Pressing this piece switches a small drone on and off. It works a board-mounted switch whose round plunger is 3.5 mm across, moves 0.25 mm and needs 1.6 N. Taking the plunger's tip as the datum, a grey ABS cover lies above it with its inner face at about 1.1 mm and its outer face at about 2.2 mm, sloping some 4° toward the tail. The cover has an 8.7 mm hole centred on the plunger and is lowered over the button last. To lead the button in, the hole is flared at the inner face, most at the tail side, where it reaches 4.8 mm from its centre. The button must lie flush with the cover, must not fall out, and must not jam in dry outdoor use. 100,000 are needed a year.

With the cover going on last, the button has to stay in place by itself. It therefore has a socket 2 mm deep and 3.65 mm in bore, with three pointed ribs, about 0.4 mm wide at the root, that reach in to a 3.35 mm circle and crush on the 3.5 mm plunger. A plain bore does not grip reliably: 0.02 mm of grip, say, is less than the spread of the two mouldings, some 0.05 mm either way on each, so some buttons would be loose and others could crack at the socket. With that spread the ribs' circle is always 0.05 to 0.25 mm smaller than the plunger, and the bore always clears it. No spring or clip is needed, because the switch returns it.

The head is 8.4 mm across, 0.15 mm clear of the hole all round. Its top is cut to the cover's own sloping surface, so it must be pushed on the right way round. Plunger and socket cannot keep it there: both are round, and the plunger may turn in the switch. Turned by 45°, the head's edge is some 0.2 mm out of flush; half a turn out, the flange meets the cover by over 0.3 mm and holds the switch down. The flange therefore has a notch in its front edge, 2.0 mm wide and cut in to 4.4 mm from the centre. The cover's designer is asked for a rib to stand in it, 0.6 mm wide, 1 mm deep and from 4.65 to 6 mm ahead of the hole's centre. Until the cover has that rib, nothing sure keeps the head from turning. The notch is set to the front by eye: the rib still enters with the button 7° out, and keeps the head's edge within 0.05 mm of flush.

A 10.4 mm flange is wider than the hole, reaching about 0.4 mm past even the widest part of its flare, and keeps the button captive. It stays 0.35 mm below the cover, so it does not hold the switch down when the cover is closed.

ABS matches the cover, and moulding forms head, flange and socket in one straight opening, parted at the flange.

The part in CadQuery (millimetres):

```python
"""Power button. Pushed on the switch's plunger, which holds it while the cover comes down.

z points up and y toward the tail; the plunger's tip is at (0, 19, 55.3). The hull is the drone's outer surface, which the cover follows.
"""

import math
import cadquery as cq

WALL = 1.1
# The hull's sections around the button: y, the height of the top, and points (x, z) down the side
HULL = [
    (-1, 59.1, (13, 58.5), (17.7, 56.8), (18.6, 52.0), (19.0, 47.4), (19.3, 42.0)),
    (8, 58.5, (13, 57.9), (17.5, 56.6), (18.4, 52.0), (18.9, 47.0), (19.2, 42.0)),
    (30, 57.0, (13, 56.4), (17.3, 55.4), (18.3, 51.5), (18.8, 47.0), (19.2, 42.0)),
    (48, 55.6, (12.5, 55.1), (16.9, 54.4), (18.0, 50.5), (18.7, 46.5), (19.2, 42.0)),
]
SIDE_LEAN = 2.3  # the hull's walls lean in by this angle
WAIST_Z = 22.0
BUTTON_Y = 19.0
BUTTON_D = 8.4
BUTTON_PLAY = 0.35
SOCKET_D, RIB_D, RIB_W = 3.65, 3.35, 0.4  # the socket's bore, the circle that its crush ribs reach in to, and their width at the root
NOTCH_W, NOTCH_R = 2.0, 4.4  # the notch in the flange: its width, and how near it comes to the centre
BOARD_Z = 45.0
BOARD_T = 0.8
SWITCH_H = 9.5
PLUNGER_D = 3.5


def tan(degrees):
    return math.tan(math.radians(degrees))


def between(t):
    """The hull's row at t, from 8 to 30, on curves through the rows that never overshoot them."""

    def slope(p, q):
        return 2 * p * q / (p + q) if p * q > 0 else 0

    y0, y1, y2, y3 = (row[0] for row in HULL)
    rows = [(top, *(v for point in points for v in point)) for _, top, *points in HULL]
    h = y2 - y1
    s = (t - y1) / h
    values = []
    for a, b, c, d in zip(*rows):
        before, here, after = (b - a) / (y1 - y0), (c - b) / h, (d - c) / (y3 - y2)
        p, q = slope(before, here), slope(here, after)
        values.append((1 + 2 * s) * (1 - s) ** 2 * b + s * (1 - s) ** 2 * h * p + s * s * (3 - 2 * s) * c + s * s * (s - 1) * h * q)
    return values


def guide(y, rim):
    """The smoothed points of the hull's section at y, and the line that they come from."""
    top, *v = between(y)
    half = [(v[i], v[i + 1]) for i in range(0, len(v), 2)]
    x, z = half[-1]
    half += [(x + (z - rim) * f * tan(SIDE_LEAN), z + (rim - z) * f) for f in (1 / 3, 2 / 3, 1)]
    line = [cq.Vector(x, y, z) for x, z in [*((-x, z) for x, z in half[::-1]), (0, top), *half]]
    points = [line[0], *((a + b * 4 + c) * (1 / 6) for a, b, c in zip(line, line[1:], line[2:])), line[-1]]
    return points, line


def hull(depth=0.0):
    """The stretch of the hull around the button, depth under its surface."""
    rim = WAIST_Z - 2
    sections = []
    for y in range(9, 28, 3):
        points, line = guide(y, rim)
        ahead, behind = guide(y - 1, rim)[0], guide(y + 1, rim)[0]
        for i, point in enumerate(points):
            way = (line[min(i + 1, len(line) - 1)] - line[max(i - 1, 0)]).normalized()
            inward = cq.Vector(way.z, 0, -way.x)
            steepness = max(abs((beside[i] - point).dot(inward)) for beside in (ahead, behind))
            points[i] = point + inward * (depth * min(math.hypot(1, 1.12 * steepness), 2.8))
        for i in (0, -1):
            points[i] = cq.Vector(points[i].x, y, rim - depth)
        curve = cq.Edge.makeSpline(
            points,
            tangents=[points[1] - points[0], points[-1] - points[-2]],
            parameters=[float(i) for i in range(len(points))],
            scale=False,
        )
        sections.append(cq.Wire.assembleEdges([curve, cq.Edge.makeLine(points[-1], points[0])]))
    return cq.Workplane(obj=cq.Solid.makeLoft(sections))


def pin(d, z0, z1):
    return cq.Workplane("XY", origin=(0, BUTTON_Y, z0)).circle(d / 2).extrude(z1 - z0)


BOARD_TOP = BOARD_Z + BOARD_T
seat = BOARD_TOP + SWITCH_H

head = pin(BUTTON_D, 55, 62).intersect(hull())
flange = pin(BUTTON_D + 2, 55, 62).intersect(hull(WALL + BUTTON_PLAY))  # the flange stays clear of the cover

post_r = (PLUNGER_D + 2) / 2
post_z0, post_z1 = 55.2, seat - 2
post = (
    cq.Workplane("XZ", origin=(0, BUTTON_Y, 0))
    .polyline([(0, post_z0), (post_r + (post_z0 - post_z1) * tan(0.6), post_z0), (post_r, post_z1), (0, post_z1)])
    .close()
    .revolve(360, (0, 0), (0, 1))
)

# Three pointed ribs are left standing in the socket, and crush on the plunger
socket = pin(SOCKET_D, seat - 3, seat)
rib = (
    cq.Workplane("XY", origin=(0, BUTTON_Y, seat - 4))
    .polyline([(RIB_D / 2, 0), (SOCKET_D - RIB_D / 2, -RIB_W), (SOCKET_D - RIB_D / 2, RIB_W)])
    .close()
    .extrude(5)
)
for angle in (90, 210, 330):
    socket = socket.cut(rib.rotate((0, BUTTON_Y, 0), (0, BUTTON_Y, 1), angle))

# for the rib that the cover is still to get, which will keep the head from turning
notch = cq.Workplane("XY", origin=(0, BUTTON_Y - 6, 54)).box(NOTCH_W, 6 - NOTCH_R, 4, centered=(True, False, False))

result = head.union(flange).union(post).cut(socket).cut(notch)
```
